- 100,000 a year, for the cable exit of a small 12 V actuator.
- It closes the exit against spray and keeps two leads from chafing. Each lead is 1.4 mm thick; they lie one above the other, touching.
- The exit is a notch 2.4 mm wide and 4.0 high in a wall 1.2 mm thick. The case parts at the notch's mid-height, and its halves close on the grommet from above and below.
- Datum: the notch's centre, on the wall's outer face. A mounting eye stands on that face, its side 1.6 mm away across the width. Inside, a motor begins 3 mm behind the face.
- The leads are soldered before the case is closed, and their far ends are free.
- -5 to +45 °C.

A soft part can seal both the notch and the leads if the closing case squeezes it, so I choose TPE, injection moulded and parted along the leads.

The neck is 2.6 x 4.4 mm, which is 0.2 and 0.4 more than the notch. Closing the halves presses it onto the leads. They pass through two round holes of 1.4 mm, their centres 1.4 mm apart, joined by an opening 0.6 mm wide, so the grommet can be slid along them from the free ends. One slot of 2.8 x 1.4 mm, their overall size, would be plainer, but its sides are straight, and beside the round leads they would leave two open grooves, each 0.7 mm deep and 0.21 mm² in section. The notch presses each side in by only 0.1 mm, which over the 1.4 mm between the leads' centres moves 0.14 mm² of rubber, too little to fill such a groove. With round holes a rib on each side fills it but for 0.013 mm² at the opening, and for that the squeeze moves ten times enough. Without the opening the ribs would run out to a feather edge; with it they end 0.135 mm thick.

A flange 1 mm thick covers the notch outside. It is 3.8 x 5.6 mm and set 0.3 mm off centre, so that its edge just meets the eye's side. Inside, a bead 5.6 mm high and 0.8 thick overlaps the notch by 0.8 mm above and below and keeps the grommet from being pulled out. It ends 1 mm short of the motor. A sleeve 1 mm long supports the leads where they bend outside.

CAD program (build123d, mm):

```python
"""Grommet. The origin is the datum; z runs into the case, y up and x towards the eye. LEAD_Y counts from the eye's middle."""

from build123d import *

CASE_H = 15
EYE_W = 9
WALL = 1.2
LEAD_Y, LEAD_D = -6.1, 1.4
OPENING_W = 0.6  # between the leads' holes; spares the ribs beside it a feather edge
FLANGE_W, FLANGE_H, FLANGE_T, SLEEVE_L = 3.8, 5.6, 1, 1
NECK_W = 2.6
NECK_H = 4.4
BEAD_T = 0.8
BASE = (Align.CENTER, Align.CENTER, Align.MIN)

with BuildPart() as grommet:
    with Locations((-LEAD_Y - EYE_W / 2 - FLANGE_W / 2, 0, -FLANGE_T)):
        Box(FLANGE_W, FLANGE_H, FLANGE_T, align=BASE)
    Box(NECK_W, NECK_H, WALL, align=BASE)
    with Locations((0, 0, WALL)):
        Box(NECK_W, FLANGE_H, BEAD_T, align=BASE)
    with BuildSketch(Plane.XY.offset(-FLANGE_T)):
        SlotCenterToCenter(LEAD_D, NECK_W + 0.2, rotation=90)
    extrude(amount=-SLEEVE_L)
    with BuildSketch():  # follows both leads
        Rectangle(OPENING_W, LEAD_D)
        for y in (-LEAD_D / 2, LEAD_D / 2):
            with Locations((0, y)):
                Circle(LEAD_D / 2)
    extrude(amount=CASE_H, both=True, mode=Mode.SUBTRACT)

result = grommet.part
```
